Two of these lugs take the opening shock of a recovery parachute into a 330 kg aircraft. At 5 g each one sees 8.1 kN, first pulling aft, then swinging to straight up. The riser ends in a soft rope shackle.

Heights are from the lowest of three M8 screws. These come rearward through a 12 mm cross plate at 0, 35 and 70 mm, and reach 18 mm beyond its rear face. Their line is 10 mm inboard of a longeron's inner face. An M10 screw comes inboard through that longeron at 195 mm, 15 mm behind the cross plate, and reaches 20 mm past the longeron.

The roof's outer face is at 240 mm. It has a 38 mm hole, centred on the M8 line and 15 mm behind the plate. The shackle's eye must be centred at 247 mm, so that the rope clears the roof. Make 40 a year.

The aft pull decides the size, because it bends the lug over the longeron. The eye is 52 mm above the M10 screw, so the moment there is 8.1 kN × 52 mm = 421 N m.

I use an upright bar 30 mm deep and 20 mm thick. Less the 10 mm hole, its section modulus is 2,890 mm³ and the stress 146 MPa. In 7075-T6 that leaves a factor of about three to yield. The bar's diagonal is 36 mm, so it passes the 38 mm roof hole.

Straight up, three M8 share the load in shear, 2.7 kN each. They are tapped right through the 30 mm depth, so the screws find thread over their full 18 mm. The M10 is tapped across the thickness.

The top is rounded to 15 mm about a 15 mm eye. With square edges, the two sides left there would carry 8,100 / (15 × 20) = 27 MPa.

Under 8.1 kN, square edges can cut the rope. So both rims of the eye are rounded to 3 mm and smoothed, and so are the outer edges, from 10 mm below the roof's outer face upward. That takes 15 mm² from the two sides, which then carry 28 MPa. Beside the longeron the bar keeps its full section.

The outline is routed from 20 mm plate; a jig then places the cross holes.

CAD program (CadQuery, mm):

```python
"""Front riser lug. 8 kN each in a 5 g opening: upward by three M8 in shear, aft by an M10 through the longeron.

y is up, x fore and aft, z across. The lowest M8 is at y = 845, so heights here are 845 more than in the brief.
"""

import cadquery as cq

LONGERON_Z = 1040
LUG_T = 20
FRONT_LUG_W = 30
LUG_EYE_Z = 1092
LUG_BOLT_ZS = (845, 880, 915)
HEAD_Z, ROPE_R = 1075, 3  # from here up, under the roof, all edges are rounded and smoothed for the rope

width = FRONT_LUG_W
bottom = LUG_BOLT_ZS[0] - 17

head = (
    cq.Workplane("XY")
    .moveTo(-width / 2, HEAD_Z)
    .lineTo(width / 2, HEAD_Z)
    .lineTo(width / 2, LUG_EYE_Z)
    .threePointArc((0, LUG_EYE_Z + width / 2), (-width / 2, LUG_EYE_Z))
    .close()
    .moveTo(0, LUG_EYE_Z)
    .circle(width / 4)
    .extrude(LUG_T / 2, both=True)
    # Both rims of the eye and the head's outer edges, but not the joint with the bar below
    .faces("|Z")
    .edges("not <Y")
    .fillet(ROPE_R)
)

bar = (
    cq.Workplane("XY")
    .moveTo(0, (bottom + HEAD_Z) / 2)
    .rect(width, HEAD_Z - bottom)
    .moveTo(0, LONGERON_Z)
    .circle(10 / 2)
    .extrude(LUG_T / 2, both=True)
)

bolts = (
    cq.Workplane("YZ")
    .pushPoints([(z, 0) for z in LUG_BOLT_ZS])
    .circle(8 / 2)
    .extrude(width, both=True)
)

result = head.union(bar).cut(bolts)
```
